- A hinged steel target swings back up after each hit. Two pads side by side catch its stem and set its upright position.
- Datum: the hinge; x toward the shooter, z up.
- In front of the pads, toward the shooter: a steel shield, rear face at x 39, from z -15 to z 85.
- Behind the pads: the stem, 40 mm wide, leaning 7° toward the shooter. Its front face passes x 11.5 at z 53 and x 15.2 at z 83.
- On both sides: steel webs, 28 mm apart.
- A 6 mm cross pin at x 31, z 70 is there to hold the pads.
- Each return brings up to 3.8 J, shared by the pair, thousands of times a season.
- Sun, rain, -10 to +40 °C. 400 a year.

The stem should land flat and stop softly, in a place that bullets can't reach. Polyurethane rubber of 90 Shore A takes repeated blows, and a plain profile can be cut from 12 mm sheet without a mould.

The pad is 30 mm high. Its front edge lies upright on the shield and its rear edge leans 7° like the stem, so the whole edge meets the steel at once. Depth is 27.5 mm at the bottom and 23.8 mm at the top. Two pads fill 24 of the 28 mm between the webs and leave them room to bulge.

With a modulus near 20 MPa the pair has a stiffness of about 20 × 720 / 25.6 = 560 N/mm. The 3.8 J then press it in by 3.7 mm at roughly 2 kN. Wear and rebound are to be tested.

Glue holds the pad to the shield. The 6 mm hole takes the pin, which keeps it there if the glue lets go.

The model, in CadQuery:

```python
"""Rest pad. Its origin is the pivot (the hinge), with x toward the shooter, y up and the thickness along z."""

import math
import cadquery as cq

SHIELD_X = 17
PADDLE_T = 10
LEAN = 7
PIVOT_X = -22
PIVOT_Z = 15
BUMPER_T = 12
REST_PAD_Z = (68, 98)
PAD_PIN_AT = (9, 85)
PAD_PIN_D = 6


def paddle_face(z):
    """The point of the paddle's front face so far above the pivot."""
    return PADDLE_T / 2 / math.cos(math.radians(LEAN)) + z * math.tan(math.radians(LEAN)), z


(low, high), back = [z - PIVOT_Z for z in REST_PAD_Z], SHIELD_X - PIVOT_X
result = (
    cq.Workplane("XY")
    .polyline([(back, low), (back, high), paddle_face(high), paddle_face(low)])
    .close()
    .moveTo(PAD_PIN_AT[0] - PIVOT_X, PAD_PIN_AT[1] - PIVOT_Z)
    .circle(PAD_PIN_D / 2)
    .extrude(BUMPER_T)
)
```
